- Locks the moving plate stage of a benchtop instrument for courier transport. The user sets it by hand, without tools, and it must not get lost.
- Depths count down from the top of the deck, a 6 mm aluminium plate with an M10 x 1.5 thread through it. A 2 mm washer, 20 mm across, is glued round the thread.
- Stage when parked: a 4.8 mm hole on the pin's axis, with walls from 31.5 to 37.5 mm deep. Above it is a groove 5 mm wide.
- Stage in use: its highest part passes 28 mm deep, and the pin must stay clear of it.
- Load: 1.4 kg of stage, sideways in any direction. Allow 20 g in the packaging, an assumption to be confirmed by drop tests.
- Above the deck, 24 mm is free all round the axis.
- Vibration must not unscrew it in either position.
- 400 a year.

Two positions are needed, each with a firm seat. Seven turns of the M10 thread move the pin 10.5 mm. Down, its head tightens on the washer; up, a clip in the 7 mm groove tightens against the deck's underside. The clip also keeps the pin from coming out.

Raised, the tip is 26 mm deep, 2 mm above the passing stage. Lowered, it reaches 36.5 mm, 1 mm short of the hole's floor. The end is 4.5 mm thick, which leaves 0.15 mm all round, and its tapered tip helps it into the hole.

The load is 1.4 kg x 9.81 x 20 = 275 N. It acts about 27.5 mm below the deck's underside, where the thread's core is 8.2 mm: 275 x 27.5 / 53 mm3 = 143 MPa. Stainless 303 yields at roughly 240 MPa, and needs no coating that the thread would wear off.

It is turned from bar in one chucking, with a knurled head 18 mm across and 14 mm high for the fingers.

The model, in build123d:

```python
"""Transport pin. M10 in the deck, with a knurled head. It is turned tight at either end: down on its washer, or up against its clip."""

from build123d import *

PLATE_T = 6
DECK_Z = 128
CARRIER_Z = 77
BEAM_H = (21, 23)
LOCK_D, LOCK_TRAVEL, LOCK_WASHER, LOCK_HEAD, CLIP_T = 10, 10.5, 2, (18, 14), 0.9
LOCK_SEAT = LOCK_TRAVEL + LOCK_WASHER
CLIP_GROOVE, THREAD_RELIEF = (7, -PLATE_T - CLIP_T - 0.05, -PLATE_T), (7.7, LOCK_SEAT - 2.5, LOCK_SEAT)  # diameter, from, to


def turned(*profile):
    """A round piece from its (radius, z) outline."""
    with BuildPart() as piece:
        with BuildSketch(Plane.XZ):
            Polygon(*profile, align=None)
        revolve(axis=Axis.Z)
    return piece.part


tip, (groove, low, high), (relief, end, head), r, top = CARRIER_Z + BEAM_H[1] + 2 - DECK_Z, CLIP_GROOVE, THREAD_RELIEF, LOCK_HEAD[0] / 2, LOCK_SEAT + LOCK_HEAD[1]

result = turned((0, tip), (1.25, tip), (2.25, tip + 1), (2.25, tip + 7), (4, tip + 8.75), (4, low), (groove / 2, low), (groove / 2, high), (4, high), (LOCK_D / 2, high + 1), (LOCK_D / 2, end),
              (relief / 2, end), (relief / 2, head), (r, head), (r, top - 0.5), (r - 0.5, top), (0, top))
```
